At each end of a UV-C tube fixture a white cover encloses the tube holder, plus either an upright ballast board or the 220 V terminals. Heights count from the fixture's back, depths from the holder's face. The holder is an arch 38.9 mm wide, its top at 58.7, with a 1.8 mm face and a 1.5 mm back plate at depth 9.4; what lies between these two is at most 36.4 mm wide. The board is also 38.9 mm wide, is 1.6 mm thick, stands at depth 17 and reaches height 49.5. Both slide in from below. Tube pins, 2.4 mm thick and up to 7.62 long, come down from above to an axis at 33.5. The channel below is 44 mm wide outside and 43 inside, its walls 8 high, with L-slots at depths 12 and 38, open from height 2.6 to 5.4. The cover drops in 4 mm forward and slides back. A lid, screwed onto the channel afterwards, reaches height 9.5 and ends 0.2 mm in front of the holder's face, so the cover can't slide forward again. An end wall stands at depth 47.4; the height limit is 68. It bears an 80 N pull and the tube's light. 40,000 a year.

One shape serves both ends, so one mould makes all 40,000. The material is white, flame-retardant, UV-stabilised PC with 2 mm walls; its life in UV-C is still to be tested.

The body is open at the front and below, and is drawn along its height with 0.6° of draft. Skirts reach inside the channel's walls and carry four pegs, 3.5 x 2.2 mm. If two pegs take all 80 N, each sees 40 / 7.3 = 5.5 MPa of shear. Two slides form the pegs and five shallow grooves in each side, which leave 1.5 mm of wall.

Pairs of 1 mm ribs guide the holder's back plate and the board. Their gaps start 0.9 mm wider than the plates and narrow upward to about 0.2 mm, so the plates enter easily and end up snug. The crown has a pin slot 3 mm wide and 8.5 deep. Behind it the back is scooped down at 42° to a shelf at 43.5 mm.

The part in CadQuery (millimetres):

```python
"""Housing."""

from math import radians, tan
import cadquery as cq

BODY_W, BODY_H = 44, 8
HOUSING_L, CROWN_Z, BACK_Z, WALL, DRAFT = 46.7, 61.5, 43.5, 2, 0.6
lean = tan(radians(DRAFT))
ARCH_Z = CROWN_Z - BODY_W / 2
SCOOP_X, SCOOP_ANGLE, SCOOP_R, BLEND = 18.5, 42, 15, 2
SLOT_W, SLOT_L = 3, 8.5
GROOVES, GROOVE_Z, GROOVE_PITCH, GROOVE_X, GROOVE_STEP, GROOVE_W, GROOVE_DEEP = 5, 23.5, 3.6, 8.5, 1.2, 1.4, 0.5
SKIRT_L, SKIRT_T, SKIRT_Z = 43, 1.2, 2  # reaches down inside the channel's wall
RIB_T, RIB_OUT, RIB_PLAY = 1, 1.5, 0.45  # guides of holder and board
PEGS = (12, 38)
PEG_L = 3.5
PEG_H = 2.2
PEG_OUT = 1.7
PEG_Z = 2.9
FACE_T = 1.8
ROOM = 7.6
BACK_T = 1.5
BACK_AT = FACE_T + ROOM
BOARD_AT = 17
BOARD_T = 1.6


def housing_body(inset=0):
    """The arched body with its scooped back; with an inset, the room inside."""
    half, front, back, low = BODY_W / 2 - inset, -inset, HOUSING_L - inset, 0 if inset else BODY_H
    slope, shelf, top = radians(SCOOP_ANGLE), BACK_Z - inset, CROWN_Z + 1
    foot = SCOOP_X + (CROWN_Z - BACK_Z) / tan(slope) - inset * tan(slope / 2)
    wide, narrow = half + (BODY_H - low) * lean, half - (ARCH_Z - BODY_H) * lean
    profile = (
        cq.Workplane("XZ", origin=(0, BODY_W, 0))
        .polyline([
            (front - BODY_H * lean, 0), (back + BODY_H * lean, 0), (back - (shelf - BODY_H) * lean, shelf), (foot, shelf),
            (foot - (top - shelf) / tan(slope), top), (front + (top - BODY_H) * lean, top),
        ])
        .close()
        .extrude(2 * BODY_W)
        .edges(cq.selectors.NearestToPointSelector((foot, 0, shelf)))
        .fillet(SCOOP_R + inset)
    )
    body = (
        cq.Workplane("YZ", origin=(-HOUSING_L, 0, 0))
        .moveTo(wide, low)
        .lineTo(narrow, ARCH_Z)
        .tangentArcPoint((-narrow, ARCH_Z), relative=False)
        .lineTo(-wide, low)
        .close()
        .extrude(2 * HOUSING_L)
        .intersect(profile)
    )
    crest = body.edges("%ELLIPSE").filter(lambda e: e.Center().x > SCOOP_X / 2)
    corners = body.faces(">X").edges().filter(lambda e: e.Center().z > low + 1)
    return body.newObject([*crest.vals(), *corners.vals()]).fillet(BLEND - inset / 2)


inner = BODY_W / 2 - WALL
guides = [x for at, t in ((BACK_AT, BACK_T), (BOARD_AT, BOARD_T)) for x in (at - RIB_PLAY - RIB_T / 2, at + t + RIB_PLAY + RIB_T / 2)]
rib_l = ARCH_Z + 11 - BODY_H
rib_grow = 2 * rib_l * tan(radians(0.5))  # the ribs widen upwards
ribs = (
    cq.Workplane("XY", origin=(0, 0, BODY_H + rib_l))
    .pushPoints([(x, s * inner) for x in guides for s in (-1, 1)])
    .rect(RIB_T + rib_grow, 2 * RIB_OUT + rib_grow)
    .extrude(-rib_l, taper=0.5)
)

peg_outlines = (
    cq.Sketch()
    .push([(x, PEG_Z + PEG_H / 2) for x in PEGS])
    .rect(PEG_L, PEG_H)
    .reset()
    .vertices()
    .fillet(0.5)
)
pegs = (
    cq.Workplane("XZ", origin=(0, inner, 0))
    .placeSketch(peg_outlines)
    .extrude(-SKIRT_T - PEG_OUT, taper=DRAFT)
)
skirts = (
    cq.Workplane("XY", origin=(0, 0, BODY_H))
    .center(SKIRT_L / 2, inner)
    .rect(SKIRT_L, 2 * SKIRT_T)
    .extrude(SKIRT_Z - BODY_H, taper=DRAFT)
    .union(pegs)
    .mirror("XZ", union=True)
)

grooves = cq.Workplane("XY")
for k in range(GROOVES):
    z = GROOVE_Z + k * GROOVE_PITCH
    y = BODY_W / 2 - (z - BODY_H) * lean
    grooves = grooves.union(
        cq.Workplane("YZ", origin=(GROOVE_X + k * GROOVE_STEP, 0, 0))
        .pushPoints([(s * (y - GROOVE_DEEP + GROOVE_W / 2), z) for s in (-1, 1)])
        .circle(GROOVE_W / 2)
        .extrude(HOUSING_L)
    )

slot = cq.Workplane("XY", origin=(0, 0, CROWN_Z)).slot2D(2 * SLOT_L, SLOT_W).extrude(-2 * WALL)

outside = housing_body()
housing = (
    outside
    .union(skirts)
    .cut(housing_body(WALL))
    .union(ribs.intersect(outside))
    .cut(grooves)
    .cut(slot)
)

result = housing
```
